Steel tie plates run up the faces of a transformer's core limbs, and each needs a separator that keeps it from touching the core steel: 100 megohms at 1 kV DC, with at least 1 mm of solid insulation and 2 mm of path along surfaces. The plate is 32 x 531 x 4 mm and has two 18.5 mm holes, 484.5 mm apart, in which earthed steel bosses reach 3 mm deep; the core face behind it is flat, 60 mm wide and 540 mm long, with its middle 2.5 mm below the plate's. Neighbouring boards begin 22 mm from the plate's centre line, the coil bore leaves at most 1.5 mm of thickness for this part, and the clamps press on its ends with 0.4 MPa on average, in mineral oil from -25 to 105 °C; 3,000 are needed a year.

Pressboard soaks up the oil it lives in and stands the clamping pressure, so a plain strip of it is enough. At 1 mm thick it meets the solid insulation asked for and stays inside the 1.5 mm that the coil bore allows; 2 mm board would not fit.

The strip is 36 x 535 mm, 2 mm larger than the plate on every side. The path from the plate's edge round to the core is then 2 + 1 = 3 mm, against the 2 mm required. It stays 4 mm clear of the boards beside it, and its top end comes level with the end of the core face.

It has no holes. The bosses stop 1 mm short of it inside the 4 mm plate, and unbroken board has to cover them too. A steel-rule die cuts the outline without a press tool, and the strip is glued to its plate on the bench.

CAD program (CadQuery, mm):

```python
"""Plate insulation."""

import cadquery as cq

PACKETS = [(115, 110), (105, 155), (95, 175), (85, 190), (75, 200), (60, 215)]  # sheet width, depth over the packets
CORE_W = PACKETS[0][0]
WINDOW_H = 365
STRIP_W, STRIP_T = 32, 1
BOARD_H = 46
PLATE_MARGIN = 2
CLAMP_LIFT = 5  # the upper clamps stand above their yoke's middle
FOOT_H = 16
PAD_T = 2
RISE = WINDOW_H + CORE_W  # between the yokes' middles
LOW_Z = FOOT_H + PAD_T + CORE_W / 2
TOP_Z = LOW_Z + RISE
HIGH_Z = TOP_Z + CLAMP_LIFT
PLATE_L = HIGH_Z - LOW_Z + BOARD_H
length = STRIP_W + 2 * PLATE_MARGIN
width = PLATE_L + 2 * PLATE_MARGIN
thickness = STRIP_T

result = cq.Workplane("XY").box(length, width, thickness, centered=(True, True, False))
```
